This part hangs under the top of a robot's mast and joins the neck's bearing to the servo that turns it. Datum: the pan axis and the underside of the mast's cap.

- Cap: M3 screws from above at ±16 mm lengthways, ±15 mm across.
- Bearing 6804 (20 x 32 x 7), its top level with the datum. Under it turns a retaining ring, 27 mm over its lugs, within 3 mm of the bearing.
- Below that, an 18 mm shaft end reaches to 16.5 mm down.
- Servo from below: lug face 31.5 mm down; case 40 x 20, standing 7.5 above the lugs, its middle 10 mm off the axis lengthways; M3 screws 48 x 10 apart about that middle; 20 mm round horn on the axis.

Room, to the ends of the screws in the cap's flanges: 43.5 mm lengthways each way, 20 mm to the front. Loads: a 0.8 kg head, up to 1.3 N m tilting moment when the nod servo stalls, 1.3 N m servo torque. Indoors; 100 a year.

Bearing and servo must share an axis, and one block machined in two set-ups gives that more surely than folded brackets. I mill it from 6061-T6: 62 x 39 x 31.5 mm, the height being the distance from cap to servo lugs.

From the top, a 31.99 mm bore, 7 mm deep, holds the bearing's outer ring by a light press. Under it a 28.5 mm relief, 3.5 mm deep, clears the retaining ring's lugs by 0.75 mm and leaves a ledge 1.75 mm wide under the outer ring. A 22 mm bore goes on through, 1 mm clear of the horn all round.

From below, a pocket of 40.6 x 20.6 mm, 8 mm deep, takes the servo's case with 0.5 mm over its top, so the servo seats on its lugs. The block's length leaves 8 and 6 mm beyond the lug screws.

All eight screws go into blind M3 threads, 7.5 mm deep in 9.5 mm holes, so no nuts are needed inside the mast.

The model, in CadQuery:

```python
"""Neck housing. Its origin is the middle of the bearing seat on its top face."""

import cadquery as cq

CHAMFER = 0.4
SERVO = (40, 20, 36.5)
SERVO_SHAFT = 10
SERVO_HOLES = (48, 10)
HORN_FACE = 14.5
SERVO_WINDOW = (SERVO[0] + 0.6, SERVO[1] + 0.6, 2.6)
PAN_BEARING = (20, 32, 7)
HOUSING_X, HOUSING_WIDTH, HOUSING_BOLTS = (-22, 40), 39, (32, 30)
HOUSING_RELIEF, HOUSING_BORE, HOUSING_POCKET, HOUSING_CORNER = (28.5, 3.5), 22, 8, 3
HOUSING_TAPPED = 7.5
HOUSING_DRILLED = 9.5
SPINDLE_TAIL = 3
HORN_GAP = 0.5
SPINDLE_NOSE = (18, 6.5)
PAN_BORE = PAN_BEARING[1] - 0.01

HOUSING_HEIGHT = PAN_BEARING[2] + SPINDLE_TAIL + SPINDLE_NOSE[1] + HORN_GAP + HORN_FACE
SERVO_MIDDLE = SERVO[0] / 2 - SERVO_SHAFT

top = cq.Workplane("XY")
bottom = cq.Workplane("XY", origin=(SERVO_MIDDLE, 0, -HOUSING_HEIGHT))

seat_depth = PAN_BEARING[2]
part = (
    cq.Workplane("XY")
    .center(sum(HOUSING_X) / 2, 0)
    .rect(HOUSING_X[1] - HOUSING_X[0], HOUSING_WIDTH)
    .extrude(-HOUSING_HEIGHT)
    .edges("|Z")
    .fillet(HOUSING_CORNER)
    .copyWorkplane(top)
    .circle(PAN_BORE / 2)
    .cutBlind(-seat_depth)
    .copyWorkplane(top)
    .circle(HOUSING_RELIEF[0] / 2)
    .cutBlind(-(seat_depth + HOUSING_RELIEF[1]))
    .copyWorkplane(top)
    .circle(HOUSING_BORE / 2)
    .cutBlind(-HOUSING_HEIGHT)
    .faces(">Z")
    .edges(cq.selectors.RadiusNthSelector(-1))
    .chamfer(CHAMFER)
)

length, width, radius = SERVO_WINDOW
window = bottom.rect(length, width).extrude(HOUSING_POCKET).edges("|Z").fillet(radius)
part = part.cut(window)

for diameter, reach in ((3, HOUSING_TAPPED), (2.5, HOUSING_DRILLED)):
    part = (
        part.copyWorkplane(top)
        .rarray(*HOUSING_BOLTS, 2, 2)
        .circle(diameter / 2)
        .cutBlind(-reach)
        .copyWorkplane(bottom)
        .rarray(*SERVO_HOLES, 2, 2)
        .circle(diameter / 2)
        .cutBlind(reach)
    )

result = part
```
